- Stops drips between a housing's flat front wall and the cover in front of it.
- Datum: shaft axis on the wall; z up when the shaft is level. The housing tilts back from there by up to 90°, until this wall faces up.
- Wall: 174 mm wide up to z -11, then a tab 50 mm wide up to z 22. The 174 mm include a bend of 3 mm outer radius at each side edge; 168 mm is flat.
- Cover: its rim is at z -23. The gap to the wall is 1.55 mm at the rim and narrows to about 1.2 mm at z 19.
- The cover has an opening over the shaft, 12 mm in radius and open down to the rim; a 20 mm rubber seal turns inside it.
- The cover is lowered from above and slides past this part, which must stay on the wall.
- Pressure: none beyond dripping water; the cover's plastic wall can't press hard.
- Ethanol wipes, 5 to 40 °C; 3,000 a year.

The gap varies by about 0.4 mm and the cover can press only lightly, which calls for soft closed-cell foam. At 2 mm thick it is squeezed by 22% at the rim and by about 40% at the top, so it touches everywhere on the flat. The last 1.3 mm at each end, where the wall's edge curves away, isn't squeezed and seals nothing.

The shape follows the joint. A strip 7 mm high runs along the cover's rim across the full 174 mm, and an arch 7 mm wide goes over the shaft. The arch's inside matches the cover's 12 mm opening and clears the turning seal by 2 mm. Its outside, at 19 mm radius, stays on the 50 mm tab. The middle is open at the bottom, so water that gets in round the shaft can run out while the wall stands or leans. At the full 90° tilt the wall lies level and water can stand there, with only the turning seal to keep it from the shaft's hole.

One flat outline suits a steel-rule die, and 7 mm webs are wide enough to handle without tearing. Adhesive on the wall side holds the foam as the cover slides down. Corners below the shaft are rounded by 1 mm.

The model, in build123d:

```python
"""Cover gasket, drawn flat: y is up, the cover's side is at z = 0 and the wall's side at z = FOAM_T."""

from build123d import *

CRADLE_W = 186
CRADLE_T = 2
SPACER_T = 4
BOX_HALF = CRADLE_W / 2 - CRADLE_T - SPACER_T
COVER_RIM = -23
ARCH_W = 24
GASKET_W = 7
FOAM_T = 2


def arch(width):
    """Round over the shaft, and open down to the cover's rim."""
    with BuildSketch() as opening:
        Circle(width / 2)
        Polygon((-width / 2 - 1, COVER_RIM), (width / 2 + 1, COVER_RIM), (width / 2, 0), (-width / 2, 0), align=None)
    return opening.sketch


with BuildPart() as gasket:
    with BuildSketch() as outline:
        add(arch(ARCH_W + 2 * GASKET_W))
        with Locations((0, COVER_RIM)):
            Rectangle(2 * BOX_HALF, GASKET_W, align=(Align.CENTER, Align.MIN))
        add(arch(ARCH_W), mode=Mode.SUBTRACT)
        fillet(outline.vertices().filter_by(lambda v: v.Y < -1), 1)
    extrude(amount=FOAM_T)

result = gasket.part
```
